Four posts hold a plate with two motors and a gearbox above a robot's wheel pivot. They also locate that plate, because gears mesh between the two levels.

Requirements, with the lower plate's top face as datum:
- The upper plate's underside is at 28 mm.
- Both plates have an 8 mm socket, 1.5 mm deep, on each post's axis, with a 5.5 mm hole on through the plate. Screws are reached only from outside the plates.
- From steering forces and motor torque, the worst post takes about 220 N sideways at the upper plate.
- Gears and an encoder pass nearby: keep within 12 mm diameter.
- The plates come apart for service.
- 2,400 posts a year, used indoors.

The post works as spacer and dowel in one. It is 31 mm long, 28 mm between the plates plus 1.5 mm in each socket. Its outside is 7.97 mm, which leaves 0.03 mm of play in the socket and keeps the gears' centres.

With both ends held, 220 N bends it with 220 × 14 = 3,080 N mm. At the weakest section, 7.97 mm outside and 5 mm at the thread, that gives about 73 MPa. 6061-T6 yields near 240 MPa, so steel is not needed.

An M5 thread 13 mm deep at each end lets either plate come off alone. One drilled hole right through serves both taps. The part is turned from bar, and 0.3 mm chamfers lead it into the sockets.

CAD program (CadQuery, mm):

```python
"""Standoff. Drilled through and tapped from both ends. z = 0 is its lower end, 1.5 mm below the lower plate's top face."""

import cadquery as cq

EDGE = 0.3
PITCH = {3: 0.5, 4: 0.7, 5: 0.8}
DECK_GAP = 28
POST_D = 8
STANDOFF_THREAD = 13
POST_SOCKET, POST_PLAY = 1.5, 0.03  # the post stands in a bored socket at each end, and so dowels the plates
STANDOFF_L = DECK_GAP + 2 * POST_SOCKET

result = (
    cq.Workplane("XY")
    .circle((POST_D - POST_PLAY) / 2)
    .extrude(STANDOFF_L)
    .faces("<Z or >Z")
    .edges()
    .chamfer(EDGE)
    .faces(">Z")
    .workplane()
    .hole(5 - PITCH[5])
    .faces(">Z")
    .workplane()
    .hole(5, STANDOFF_THREAD)
    .faces("<Z")
    .workplane()
    .hole(5, STANDOFF_THREAD)
)
```
